In an air cylinder of 80 mm bore, this part turns air pressure into force on a 25 mm through rod, whose two halves clamp it with 15.6 kN on faces 7 mm either side of its mid-plane, round a 17.96 mm spigot. It carries a seal of 80 × 70 × 4.25 mm, a split guide ring of 79.9 × 77 × 4 mm, a split magnet of 79.5 × 71.5 × 6 mm, an O-ring of 18 × 2 mm against the spigot, and on each side a rubber bumper 5 mm thick, 64.8 mm across, with a 66.4 × 1.4 mm flange at its back. The bumpers' outer faces must lie 24 mm apart and stand 2 mm proud, and each takes blows of 12.7 kN; 5,000 pistons are needed a year.

Everything here is round, so the piston is turned from 6061-T6 bar. Rim, grooves and bore are cut in one chucking to keep the seal true to the rod.

With 24 mm over the bumpers and 2 mm proud on each side, the piston is 20 mm long. A recess of 65 × 3 mm in each face leaves a 14 mm web, which the rod halves clamp and which backs the bumpers. An undercut of 66.6 × 1.5 mm at the recess floor holds each bumper's flange.

Three grooves share the rim: magnet on one side, guide ring on the other, seal between. The lands between them are 1.3 and 1.0 mm, so the seal sits 1.15 mm off centre. The rim is 79.7 mm across, 0.1 mm a side below the guide ring, so the ring touches the bore first.

An 18 mm bore fits the spigot. A groove at its middle squeezes the O-ring's 2 mm cord to 1.6 mm.

CAD program (FreeCAD, mm):

```python
"""Piston."""

import FreeCAD as App
import Part
from FreeCAD import Vector

BORE = 80
CHAMFER = 0.5
CORD_DEPTH = 1.6
CORD_GROOVE_W = 2.7
STOP_OUT = 65
PISTON_D, PISTON_T = BORE - 0.3, 20
PILOT_D = 18
PISTON_SEAL_D = 70
PISTON_SEAL_GROOVE_W = 4.5
BAND_PLAY = 0.2
RIM_LAND, SEAL_LAND = 1.4, 1.3  # from each face to its groove; between the magnet's groove and the seal's
GUIDE_IN = 77
GUIDE_W = 4
MAGNET_IN = 71.5
MAGNET_W = 6
RECESS_D, RECESS_DEPTH = STOP_OUT, 3
UNDERCUT_D, UNDERCUT_W = RECESS_D + 1.6, 1.5
PISTON_WEB = PISTON_T - 2 * RECESS_DEPTH
MAGNET_GROOVE_W, GUIDE_GROOVE_W = MAGNET_W + BAND_PLAY, GUIDE_W + BAND_PLAY
MAGNET_Z = (PISTON_T - MAGNET_GROOVE_W) / 2 - RIM_LAND
GUIDE_Z = RIM_LAND - (PISTON_T - GUIDE_GROOVE_W) / 2
PISTON_SEAL_Z = MAGNET_Z - SEAL_LAND - (MAGNET_GROOVE_W + PISTON_SEAL_GROOVE_W) / 2


def piston_grooves():
    """(floor diameter, width, z) for the magnet ring, the seal and the guide ring."""
    return [(MAGNET_IN, MAGNET_GROOVE_W, MAGNET_Z), (PISTON_SEAL_D, PISTON_SEAL_GROOVE_W, PISTON_SEAL_Z), (GUIDE_IN, GUIDE_GROOVE_W, GUIDE_Z)]


face, floor = PISTON_T / 2, PISTON_WEB / 2

# (radius, z) from the pilot bore out to the rim
top = [
    (PILOT_D / 2, floor - CHAMFER),
    (PILOT_D / 2 + CHAMFER, floor),
    (UNDERCUT_D / 2, floor),  # bumper recesses
    (UNDERCUT_D / 2, floor + UNDERCUT_W),
    (RECESS_D / 2, floor + UNDERCUT_W),
    (RECESS_D / 2, face - CHAMFER),
    (RECESS_D / 2 + CHAMFER, face),
    (PISTON_D / 2 - CHAMFER, face),
    (PISTON_D / 2, face - CHAMFER),
]
half = list(top)
for d, width, z in piston_grooves():
    half += [
        (PISTON_D / 2, z + width / 2),
        (d / 2, z + width / 2),
        (d / 2, z - width / 2),
        (PISTON_D / 2, z - width / 2),
    ]
half += [(r, -z) for r, z in reversed(top)]
half += [  # gasket groove
    (PILOT_D / 2, -CORD_GROOVE_W / 2),
    (PILOT_D / 2 + CORD_DEPTH, -CORD_GROOVE_W / 2),
    (PILOT_D / 2 + CORD_DEPTH, CORD_GROOVE_W / 2),
    (PILOT_D / 2, CORD_GROOVE_W / 2),
]

profile = Part.Face(Part.makePolygon([Vector(r, 0, z) for r, z in half + half[:1]]))
piston = profile.revolve(Vector(0, 0, 0), Vector(0, 0, 1), 360)

result = piston
Part.show(result)
```
